Needed: 320 a year of the part that holds an octocopter's motor above its pod on rubber, so that vibration stays out of the airframe.

- Motor: base 40 mm across, four M3 threads 4.5 mm deep on a 25 mm circle at 45°. Midway between the threads the base has four notches of 7 mm radius, centred on its rim, through which leads and air reach the windings. Its shaft end needs free room at the centre.
- Rubber grommets: four, on a 30 mm radius at 45°. They snap into 6.5 mm holes in a 2 mm panel and have 9 mm flanges.
- Three motor leads of 2.8 mm rise side by side, 17.5 mm from the axis. Cooling air should also get through to the windings.
- The pod below is 62 mm across, with 10 mm bosses at the grommets. The part should not stand out beyond it.
- Loads: 25 N upward and 0.5 N·m about the axis.
- It must touch nothing but the motor, its screws and the grommets.

The grommets settle the thickness at 2 mm, so the question is whether a cheap sheet is strong enough at that. Each grommet takes about 6 N. At each motor screw 12.9 mm of the plate's width remains and the grommet's centre is 17.5 mm further out, so the stress is 6.25 × 17.5 / (12.9 × 2² / 6), about 13 MPa. Phenolic laminate carries that with ease, and I rout it from sheet with no tool of its own.

The outline repeats the pod's, 62 mm across with a round ear at each grommet. That leaves 1.75 mm of laminate outside each 6.5 mm hole.

Four slots of 13 × 6 mm lie on the 17.5 mm radius, between the motor's screws. One passes the three leads side by side and the others pass air. Having four alike means that the plate fits in any of four positions. A 10 mm hole clears the shaft. The motor's screws come from below through 3.2 mm holes.

The model, in CadQuery:

```python
"""Motor plate."""

from math import cos, hypot, radians, sin
import cadquery as cq

CLEAR = {2: 2.2, 2.5: 2.7, 3: 3.2, 4: 4.3, 5: 5.3}
PLATE = 2
POD_D = 62
POD_SCREW_R, POD_BOSS_D = 30, 10
DAMPER_NECK = 6.5
MOTOR_PCD = 25
LEAD_R = 17


def turned(point, angle):
    a = radians(angle)
    return (point[0] * cos(a) - point[1] * sin(a), point[0] * sin(a) + point[1] * cos(a))


def ring_of(radius, count, start=0):
    return [turned((radius, 0), start + 360 / count * k) for k in range(count)]


POD_HOLES = ring_of(POD_SCREW_R, 4, 45)
MOTOR_HOLES = ring_of(MOTOR_PCD / 2, 4, 45)


def pod_outline(d, thickness):
    bosses = cq.Workplane("XY").pushPoints(POD_HOLES).circle(POD_BOSS_D / 2).extrude(thickness)
    return (
        cq.Workplane("XY")
        .circle(d / 2)
        .extrude(thickness)
        .union(bosses)
        .edges("|Z")
        .filter(lambda e: abs(e.Center().y) > 1 and abs(hypot(e.Center().x, e.Center().y) - d / 2) < 1e-4)
        .fillet(4.5)
    )


plate = (
    pod_outline(POD_D, PLATE)
    .faces(">Z")
    .workplane(origin=(0, 0, 0))
    .circle(5)
    .cutThruAll()
    .polarArray(LEAD_R + 0.5, 0, 360, 4)  # phase leads and cooling air
    .slot2D(13, 6, 90)
    .cutThruAll()
    .pushPoints(POD_HOLES)
    .circle(DAMPER_NECK / 2)
    .cutThruAll()
    .pushPoints(MOTOR_HOLES)
    .circle(CLEAR[3] / 2)
    .cutThruAll()
)

result = plate
```
